In a turning head, this part joins a slewing ring, a worm wheel rim and a clamp plate, which all turn together. Positions are along the axis from the ring's front face.

- Ring: 160 mm bore, with twelve M10 threads on a 184 mm circle.
- Rim: 210 mm bore, from 11 to 51 mm. Its front has eight M8 threads on a 236 mm circle and, between them, two 10 mm dowels. The bore must centre it, whatever the dowels' spacing.
- Clamp plate: its back is at 106 mm. The ring's M10 screws pass through it, and two 10 mm dowels on the 184 mm circle locate it.
- A fixed cover's inner face is at 74 mm. In front of the cover, a seal for a 210 mm shaft sits on this part.
- A hydraulic union, 90 mm across, stands in the middle.
- Torque is 1,500 N m and tilting moment 9 kN m.
- Two a year.

Three round neighbours on one axis call for a turned ring. I start from S355 hollow bar and turn both seats in one chucking, so that wheel and bearing run true to each other.

A 12 mm spigot of 159.97 mm enters the slewing ring. The body, 209.97 mm across and 106 long, carries the rim and the seal. It has 0.03 mm of play in the rim's 210 mm bore, as at the spigot, so the rim sits at most 0.015 mm off the axis; at 209.85 mm it could sit 0.075 mm off. A 260 × 15 mm flange starts at 51 mm, where the rim ends, and leaves 8 mm to the cover for screw heads. The 140 mm bore clears the union.

Twelve 11 mm holes run right through, so one set of screws clamps plate, hub and ring. The tilt pulls hardest on one screw with 4 × 9 / (12 × 0.184) = 16 kN.

The rim's dowels stand in slots 11 mm long radially and 10.1 wide. They carry the torque but leave the centring to the seat, which stops the rim after 0.015 mm, while the slots have 0.05 mm a side; with a seat of 209.85 mm the slots would stop the rim sideways before the seat does. Two blind dowel holes in the front face locate the clamp plate.

CAD program (build123d, mm):

```python
"""Hub."""

import math
from build123d import *

CARRIAGE_FACE = 588
PLATE_T = 25
SLEW_SEAT = (295.05, 4)
PLATE_FACE = CARRIAGE_FACE + PLATE_T
WHEEL_W = 40
WHEEL_Y = 675
WHEEL_BOLTS = 236
HUB_D, HUB_L, HUB_BORE, HUB_SPIGOT, HUB_FLANGE, HUB_FLANGE_T = 210, 106, 140, 12, 260, 15
DOWEL_D, DOWEL_SEAT, DOWEL_DEPTH, DOWEL_ANGLE, WHEEL_SCREWS, WHEEL_DOWEL_ANGLE = 10, 9.97, 20, 15, 8, 67.5
UNDER = (Align.CENTER, Align.CENTER, Align.MAX)
CUT = Mode.SUBTRACT
CLEAR = {3: 3.4, 4: 4.5, 5: 5.5, 6: 6.6, 8: 9, 10: 11, 12: 13.5, 16: 17.5}


def polar(d, count, start=0):
    return [(d / 2 * math.cos(a), d / 2 * math.sin(a)) for a in (math.radians(start + 360 * k / count) for k in range(count))]


def rod(d, z0, z1, mode=Mode.ADD):
    with Locations((0, 0, (z0 + z1) / 2)):
        Cylinder(d / 2, abs(z1 - z0), mode=mode)


def drilled(d, depth):
    """A blind hole along -z that ends in the drill's point."""
    rod(d, -depth, 0, CUT)
    with Locations((0, 0, -depth)):
        Cone(0, d / 2, 0.3 * d, align=UNDER, mode=CUT)


def rims(part, *circles):
    """The round edges about z that have these (diameter, height)."""
    found = part.edges().filter_by(GeomType.CIRCLE)
    return [e for e in found for d, z in circles if abs(2 * e.radius - d) < 0.06 and (e.arc_center - Vector(0, 0, z)).length < 0.01]


SLEW_D = 160  # bore
SLEW_B = 35  # width
SLEW_N = 12  # holes in each ring
SLEW_PCI = 184  # inner ring's holes' circle
HUB_Y = PLATE_FACE - SLEW_SEAT[1] + SLEW_B
HUB_SEAT = WHEEL_Y + WHEEL_W / 2 - HUB_Y
DOWEL_SLOT = (DOWEL_D + 1, DOWEL_D + 0.1, 1)  # radial, so that the hub's seat alone centres the wheel

spigot, seat = SLEW_D - 0.03, HUB_D - 0.03  # both centre their neighbours
with BuildPart() as hub:
    rod(spigot, -HUB_SPIGOT, 0)
    rod(seat, 0, HUB_L)
    rod(HUB_FLANGE, HUB_SEAT, HUB_SEAT + HUB_FLANGE_T)
    rod(HUB_BORE, -HUB_SPIGOT, HUB_L, CUT)
    chamfer(rims(hub, (spigot, -HUB_SPIGOT), (seat, 0), (seat, HUB_L)), 1)
    with Locations(*polar(SLEW_PCI, SLEW_N)):
        rod(CLEAR[10], 0, HUB_L, CUT)
    with Locations(*polar(WHEEL_BOLTS, WHEEL_SCREWS)):
        rod(CLEAR[8], HUB_SEAT, HUB_SEAT + HUB_FLANGE_T, CUT)
    with BuildSketch(Plane.XY.offset(HUB_SEAT)):
        with PolarLocations(WHEEL_BOLTS / 2, 2, WHEEL_DOWEL_ANGLE):
            RectangleRounded(*DOWEL_SLOT)
    extrude(amount=HUB_FLANGE_T, mode=CUT)
    with Locations(*[(*p, HUB_L) for p in polar(SLEW_PCI, 2, DOWEL_ANGLE)]):
        drilled(DOWEL_SEAT, DOWEL_DEPTH)

result = hub.part
```
